Behind its pivot, the upper link of a lifting arm needs a lever on which an air cylinder pulls down with up to 9.4 kN; two of these parts share the pull, one on each side of the link, so 120 are needed a year. From the pivot's centre, the link's 82.55 mm square tube runs 130 mm back and more than a metre forward, a 72 mm bearing boss passes through at the pivot and is welded in, the cylinder's 30 mm pin sits 320 mm back, and a trim weight may later hang from a 20 mm bolt 622 mm back.

Each part takes 4.7 kN at 320 mm, so the moment at the pivot is 1.5 kN·m. That is also where the boss hole removes most of the section.

A plate 100 mm high and 12.7 mm thick keeps 13.9 mm above and below the 72.2 mm hole. The net section modulus is 13.2 cm³, which gives 114 MPa, half the yield of S235, without counting the boss or the tube. The cylinder's pin bears with only 4700 / (30 x 12.7) = 12 MPa.

The plate runs 272 mm forward of the pivot. With the 130 mm behind it, 400 mm lies along the tube for the welds. At the back it ends at 675 mm, past the 22 mm hole for the trim weight. The outline and the holes for the boss and the trim weight are laser cut to size. The cylinder's pin is 30 f7, only 0.02 to 0.04 mm under 30, while a laser-cut hole in plate this thick is good to a tenth or two, and welding shifts the plates a little. So the pin's hole is laser cut to 28 mm, and bored to 30 H8 through both plates in one setting once they are welded to the link, which lines up the pair.

CAD program (CadQuery, mm):

```python
"""Tail plate."""

import cadquery as cq

T13 = 12.7
TAIL_FRONT, TAIL_BACK, TAIL_H, TAIL_R = 272, 675, 100, 35
TAIL_PIN_X, WEIGHT_HOLE_X, WEIGHT_HOLE = 320, 622, 22
BOSS_HOLE = 72.2
PIN_HOLE = 30

plate = (
    cq.Workplane("XY")
    .center((TAIL_BACK - TAIL_FRONT) / 2, 0)
    .rect(TAIL_FRONT + TAIL_BACK, TAIL_H)
    .extrude(T13)
    .edges("|Z")
    .fillet(TAIL_R)
)


def holes(points, d):
    return cq.Workplane("XY").pushPoints(points).circle(d / 2).extrude(T13)


CENTRE = [(0, 0)]

result = (
    plate
    .cut(holes(CENTRE, BOSS_HOLE))
    .cut(holes([(TAIL_PIN_X, 0)], PIN_HOLE))
    .cut(holes([(WEIGHT_HOLE_X, 0)], WEIGHT_HOLE))
)
```
